Needed, 1,000 a year: the worm that turns a crane's slewing ring at 86:1 and holds it at rest. The ring's axis is 240 mm away; its teeth are module 5, 20° pressure angle, 4.5° right-hand helix, profile shift -0.4, 433 mm over the tips and 30 mm wide, and they load the worm along its axis with 50 kN turning and 224 kN at rest, either way. From the plane of the ring's axis, bearings of 44.45 mm bore sit between 105 and 135 mm on both sides in a tube whose bore is 72 mm; at the motor end a seal for a 42 mm shaft runs from 139 to 147 mm, and a 25 mm motor shaft with an 8 mm key, its flange at 168 mm, brings 420 N m, while at the other end the shaft must stop before 143 mm.

With 224 kN at rest, one or two teeth are not enough. I give the worm a waist that follows the ring: 61.7 mm over the thread and 44 mm at the root in the middle, 68.6 mm over the thread at its ends. Its 76 mm of thread meets about five teeth and still passes the 72 mm tube. One thread gives a lead angle of 5.2°, which should hold a load at rest. That takes a friction of 0.09, which greased steel can lose when the crane shakes, so the motor needs a brake.

The worm is turned from 42CrMo4, the thread milled, then nitrided and polished. Beyond the thread a 54 mm neck lets the cutter run out. Shoulders of 62 mm pass the thrust to the bearings.

The journals are 44.49 mm for a press fit. The seal's land is only 42 mm, so a bearing slides over it without scratching. The motor's shaft enters a keyed 25 mm socket, with a wider ring behind the keyway for chips.

The part in build123d (millimetres):

```python
"""Worm."""

import math
from build123d import *

CHAMFER = 1
MODULE, TEETH, PRESSURE_ANGLE, BACKLASH = 5, 86, 20, 0.2
CENTRES, SHIFT, HELIX = 240, -0.4, math.radians(4.5)
REFERENCE_R = MODULE * TEETH / 2 / math.cos(HELIX)
TIP_R, ROOT_R = 216.5, REFERENCE_R + (SHIFT - 1.25) * MODULE
THREAD_FILLET = 2.5
TUBE_END = 142
SPIGOT_L = 6
SEAL_LAND_D = 42
SHIM_T = 1
JOURNAL_D = 44.45
BEARING_T = 30.16
CUP_X = TUBE_END - SPIGOT_L - SHIM_T
JOURNAL_FIT, JOURNAL_LEAD_IN, NOSE_D, NOSE_L = 0.04, 3, 39.5, 3.5  # the nose leads the seal on
WORM_INPUT, WORM_TAIL = 150, -CUP_X - JOURNAL_LEAD_IN
SHOULDER = CUP_X - BEARING_T
THREAD_END, THREAD_TURNS, NECK_D, NECK_Z, SHOULDER_D, SHOULDER_FROM = 38, 7, 54, 50, 62, 72
CREST_ARC, ROOT_ARC = ROOT_R + 0.35 * MODULE, TIP_R + 0.3 * MODULE  # the flanks are nitrided and polished, not ground
CREST_END_R = CENTRES - math.sqrt(CREST_ARC**2 - THREAD_END**2)
END_RELIEF, RELIEF_FROM = 0.1, 2.3  # the flanks fall away so much in half a turn, from so many turns off the waist
SOCKET_D, SOCKET_DEPTH, SOCKET_MOUTH = 25, 42, 31  # for a 25 motor shaft
KEY_W, KEY_TO, KEY_L = 8, 15.8, 37  # DIN 6885 keyway
CHIP_ROOM_D, CHIP_ROOM_W, CENTRE_HOLE = 33, 4, 4
UPWARD = (Align.CENTER, Align.CENTER, Align.MIN)


def tooth_angles(radius):
    """Half the angle that a wheel tooth spans at this radius, and its pressure angle there, in radians."""
    normal = math.tan(math.radians(PRESSURE_ANGLE))
    across = math.atan(normal / math.cos(HELIX))
    here = math.acos(REFERENCE_R * math.cos(across) / radius)
    return (math.pi / 2 + 2 * SHIFT * normal) / TEETH + math.tan(across) - across - math.tan(here) + here, here


def flank_point(radius, wheel_angle, side):
    """The worm's flank opposite this radius of a wheel tooth's flank. It envelops the tooth, so that the two touch along a line."""
    half, pressure = tooth_angles(radius)
    angle = math.radians(wheel_angle) + side * half
    worm_r = CENTRES - radius * math.cos(angle)
    skew = radius / TEETH / worm_r - radius * math.tan(HELIX) / REFERENCE_R  # of thread and tooth
    skew_room = skew**2 * worm_r * math.cos(pressure) / 2 / max(math.sin(pressure - side * angle), 0.05)
    relief = END_RELIEF * max(abs(angle) * TEETH / math.pi - 2 * RELIEF_FROM, 0) ** 2
    angle += side * (BACKLASH / 2 + skew_room + relief) / radius
    return CENTRES - radius * math.cos(angle), radius * math.sin(angle)


def thread_groove():
    """The room that one wheel tooth sweeps round the worm while the two turn together."""
    radii = [CREST_ARC - 1 + (ROOT_ARC - CREST_ARC + 1) * k / 4 for k in range(5)]
    lengths = []
    for start in range(-180 * THREAD_TURNS, 180 * THREAD_TURNS, 180):
        with BuildPart() as half_turn:
            for angle in range(start, start + 181, 15):
                left, right = ([flank_point(r, angle / TEETH, side) for r in radii] for side in (-1, 1))
                with BuildSketch(Plane.XZ.rotated((0, 0, angle))) as section:
                    with BuildLine():
                        Spline(*left)
                        Line(left[-1], right[-1])
                        Spline(*reversed(right))
                        Line(right[0], left[0])
                    make_face()
                    fillet(section.vertices().sort_by(Axis.X)[:2], THREAD_FILLET)
            loft()
        lengths.append(half_turn.part)
    return lengths


journal, shoulder, land = (JOURNAL_D + JOURNAL_FIT) / 2, SHOULDER_D / 2, SEAL_LAND_D / 2
half = [(CREST_END_R, THREAD_END), (NECK_D / 2, NECK_Z), (shoulder, SHOULDER_FROM), (shoulder, SHOULDER), (journal, SHOULDER),
        (journal, CUP_X), (land, CUP_X + JOURNAL_LEAD_IN)]
with BuildPart() as worm:
    with BuildSketch(Plane.XZ) as section:
        with BuildLine():
            ThreePointArc((CREST_END_R, -THREAD_END), (CENTRES - CREST_ARC, 0), (CREST_END_R, THREAD_END))
            Polyline(*half, (land, WORM_INPUT - NOSE_L), (NOSE_D / 2, WORM_INPUT), (0, WORM_INPUT), (0, WORM_TAIL), *[(r, -z) for r, z in reversed(half)])
        make_face()
        fillet([section.vertices().sort_by_distance((journal, side * SHOULDER, 0))[0] for side in (1, -1)], CHAMFER)
    revolve(axis=Axis.Z)
    for half_turn in thread_groove():
        add(half_turn, mode=Mode.SUBTRACT)
    with Locations((0, 0, WORM_INPUT)):
        CounterSinkHole(SOCKET_D / 2, SOCKET_MOUTH / 2, SOCKET_DEPTH, 90)
    with Locations((0, 0, WORM_TAIL)):
        Cone(CENTRE_HOLE * math.tan(math.radians(30)), 0, CENTRE_HOLE, align=UPWARD, mode=Mode.SUBTRACT)
    with BuildSketch(Plane.XY.offset(WORM_INPUT - KEY_L)):
        Circle(CHIP_ROOM_D / 2)
    extrude(amount=-CHIP_ROOM_W, mode=Mode.SUBTRACT)
    with BuildSketch(Plane.XY.offset(WORM_INPUT)):
        Rectangle(KEY_TO, KEY_W, align=(Align.MIN, Align.CENTER))
    extrude(amount=-KEY_L, mode=Mode.SUBTRACT)

result = worm.part
```
